This part hangs a plastic gearmotor under the deck of a small robot. There is one on each side, in mirrored positions, and I want a single part number for both: 20,000 a year.

Measure from the line where the deck's flat underside meets the plane of the gearbox's inner face. The output axis is 14 mm below the deck. The gearbox has two M3 through holes 20.5 mm ahead of that axis, 8.75 mm above and below its level. A locating stud, 4 mm across and 2 mm high, stands 11 mm ahead of the axis at its level. The deck has two M3 holes 8.1 mm inboard of the gearbox face, 5.5 and 20.5 mm ahead of the axis.

Motor leads run under the deck from 15 mm inboard. Worst load: 29 N upward at the wheel, on the output axis and 32.9 mm outboard of the gearbox face. Kits are stored through humid monsoons.

An angle does this job: a foot under the deck and a leg against the gearbox. At 20,000 a year it is stamped and bent from DC01 in a progressive die, then zinc plated against damp.

The wheel load bends the leg with 29 x 33.7 = 980 N mm. At 1.5 mm thick and 24 mm wide, less two holes, that is 148 MPa. Soft DC01 may start to yield at 140 MPa, but folds only at 210.

To serve both sides, the leg is symmetrical about its middle. It has four gearbox holes, of which each side uses two, and a slot 8.2 x 4.2 mm that takes the stud at either end. The stud bears on the slot's long edges and relieves the screws of the axle's moment.

The foot is 12.6 mm deep and stays clear of the leads. The upper gearbox holes lie 1.4 mm from the bend and would pull oval, so they are drilled after bending.

The model, in OpenSCAD:

```openscad
// Clamp. Origin on the outer corner: the foot runs along +y under z = 0, the leg hangs from it.

$fn = 96;

EPS = 0.01;
RUN = 0.2;
M3_CLEAR = 3.2;
SKIN_T = 0.5;
CORE_T = 3;
DECK_T = CORE_T + 2 * SKIN_T;
// the axle, from the rear edge and under the top face
AXLE_X = 22.5;
AXLE_DROP = 18;
ROW_Y = 22.5;
CLAMP_PITCH = 15;
GEARBOX_Y = 40;  // split face from the centre line
BOX_T = 18.8;
MOUNT_X = 20.5;
MOUNT_PITCH = 17.5;
STUD_X = 11;
STUD_D = 4;
HALF_T = BOX_T / 2;
CLAMP_T = 1.5;
CLAMP_R = 0.8;
CLAMP_EDGE = 4.5;
CLAMP_CORNER_R = 2;
CLAMP_L = CLAMP_PITCH + 2 * CLAMP_EDGE;
CLAMP_X = AXLE_X + MOUNT_X - CLAMP_PITCH / 2;
STUD_OFFSET = CLAMP_X - AXLE_X - STUD_X;  // from the middle of the leg
CLAMP_REACH = GEARBOX_Y - HALF_T - ROW_Y;  // from the gearbox to the deck screws
CLAMP_DROP = AXLE_DROP - DECK_T;  // from the deck to the axle
CLAMP_FOOT = CLAMP_REACH + CLAMP_EDGE;
CLAMP_LEG = CLAMP_DROP + MOUNT_PITCH / 2 + CLAMP_EDGE;

// points of the bend, from one angle to another around its centre
function bend(r, from, to) =
    let (c = CLAMP_R + CLAMP_T, n = $fn / 4)
    [for (i = [0:n]) let (a = from + (to - from) * i / n) [c + r * cos(a), -c + r * sin(a)]];

module section() {
    polygon(concat(
        bend(CLAMP_R + CLAMP_T, 90, 180),
        [[0, -CLAMP_LEG], [CLAMP_T, -CLAMP_LEG]],
        bend(CLAMP_R, 180, 90),
        [[CLAMP_FOOT, -CLAMP_T], [CLAMP_FOOT, 0]]
    ));
}

// a flange seen from its face, with the corners at its free end rounded
module flange(length) {
    hull() {
        translate([-CLAMP_L / 2, -1])
            square([CLAMP_L, 1]);
        for (x = [-1, 1])
            translate([x * (CLAMP_L / 2 - CLAMP_CORNER_R), length - CLAMP_CORNER_R])
                circle(CLAMP_CORNER_R);
    }
}

difference() {
    intersection() {
        rotate([90, 0, 90])
            linear_extrude(CLAMP_L, center = true)
                section();
        translate([0, 0, -CLAMP_LEG - 1])
            linear_extrude(CLAMP_LEG + 2)
                flange(CLAMP_FOOT);
        rotate([-90, 0, 0])
            translate([0, 0, -1])
                linear_extrude(CLAMP_FOOT + 2)
                    flange(CLAMP_LEG);
    }

    for (x = [-1, 1])
        translate([x * CLAMP_PITCH / 2, CLAMP_REACH, -CLAMP_T - EPS])
            cylinder(h = CLAMP_T + 2 * EPS, d = M3_CLEAR);

    rotate([-90, 0, 0])
        translate([0, CLAMP_DROP, -EPS])
            linear_extrude(CLAMP_T + 2 * EPS) {
                for (x = [-1, 1], y = [-1, 1])
                    translate([x * CLAMP_PITCH / 2, y * MOUNT_PITCH / 2])
                        circle(d = M3_CLEAR);
                // for the TT gearbox's stud, which takes the axle's moment off the screws
                hull()
                    for (x = [-1, 1])
                        translate([x * STUD_OFFSET, 0])
                            circle(d = STUD_D + RUN);
            }
}
```
